- Gives the right half of an underwater robot lift: displace at least 0.4 litre.
- Datum: axis of a fixed upright post, at the flat floor it stands on; x outward, y forward. The post is 16 mm in diameter at the floor, narrows upward by 0.6 degrees a side and is 32 mm high, and must hold the part during assembly.
- Outer wall: x 39.5 at the floor, leaning inward at 12 degrees.
- Front wall: y 54 at the floor, leaning back at 12 degrees.
- Roof: keep below 73 mm; it curves down toward the front outer corner, to about 72 mm over x 18, y 25.
- Middle of the robot: x -76. Leave a few millimetres there for a 3.5 mm cable.
- Pump inlet: keep 46 mm clear of an upright axis at x -76, y -51.
- Gusset on the floor, 2.8 mm thick and up to 25 mm high: it runs forward from the pump and ends, with its root radius, at about x -54, y 5.
- Cable plugs stand behind y -55.
- Pool water to 5 m deep, 0.05 MPa, for years without soaking.
- 30,000 a year.

Lift is volume, so the block fills the corner that its neighbours leave. It is 71 mm high and 111 x 92 mm at the base, with the corner toward the pump cut away to keep the inlet open and clear the gusset. It displaces about 0.47 litre, or 4.6 N less its own weight.

Rigid closed-cell foam does not soak, and it keeps its volume under 0.05 MPa where a soft foam would shrink and lose lift with depth. It is moulded in a closed mould parted at the base.

The outer and front faces lean at about 13 degrees, a little more than the walls beside them, so the gap grows upward and the cover can come down over the block. The other sides have 1 degree of draft. The upright edge between the leaning faces is rounded to 18 mm and the top edge is chamfered, where the roof comes down. Even so, a block 72 mm high would touch the roof at that corner, with no clearance. The height of 71 mm leaves about 0.8 mm there and costs 0.005 litre.

A blind hole, 15.4 mm in diameter at its mouth and tapered like the post, grips the 16 mm post, and its 34 mm depth lets the block sit on the floor.

The part in CadQuery (millimetres):

```python
"""Right float, drawn in its place in the robot: the post's axis meets the floor at (76, -68, 104). Trapped on its post under the shell. The pair leaves about 4 N of weight under water, so that the jet can hold the tracks to a wall."""

import math
import cadquery as cq


def tan(degrees):
    return math.tan(math.radians(degrees))


DRAFT = 0.6
TOWER_LEAN = 12
RIM_Z = 100
COVER_T = 4
FLOAT_OUTLINE = [(4, -16), (115, -16), (115, -108), (46, -108), (46, -84), (24, -62), (4, -62)]
FLOAT_H, FLOAT_POST_AT, FLOAT_POST = 71, (76, -68), 16


def polygon(*points):
    return cq.Face.makeFromWires(cq.Wire.makePolygon(points, close=True))


def turned(*profile):
    """A closed (r, z) profile revolved about z."""
    return cq.Workplane("XZ").polyline(profile).close().revolve(360, (0, 0), (0, 1))


def peg(d, z0, z1, draft=DRAFT):
    """A round of diameter d at z0 that narrows toward z1."""
    return turned((0, z0), (d / 2, z0), (d / 2 - abs(z1 - z0) * tan(draft), z1), (0, z1))


COVER_Z = RIM_Z + COVER_T

# How far the sides come in at the top: the two leaning ones, the rest, and
# the rest measured along a side at the ends of the diagonal
lean = FLOAT_H * tan(TOWER_LEAN + 1)
slope = FLOAT_H * tan(1)
diagonal = slope * (math.sqrt(2) - 1)
shifts = [
    (slope, -lean),
    (-lean, -lean),
    (-lean, slope),
    (slope, slope),
    (slope, diagonal),
    (diagonal, slope),
    (slope, slope),
]

bottom = [(x, y, COVER_Z) for x, y in FLOAT_OUTLINE]
top = [(x + dx, y + dy, COVER_Z + FLOAT_H) for (x, y), (dx, dy) in zip(FLOAT_OUTLINE, shifts)]
sides = [
    polygon(bottom[i - 1], bottom[i], top[i], top[i - 1])
    for i in range(len(bottom))
]
drafted = cq.Solid.makeSolid(cq.Shell.makeShell([polygon(*bottom), polygon(*top), *sides]))

block = (
    cq.Workplane(obj=drafted)
    .edges(">(1, 1, 0)")
    .fillet(18)
    .faces(">Z")
    .edges()
    .chamfer(3)
    .cut(peg(FLOAT_POST - 0.6, COVER_Z, COVER_Z + 34).translate((*FLOAT_POST_AT, 0)))
)

result = block
```
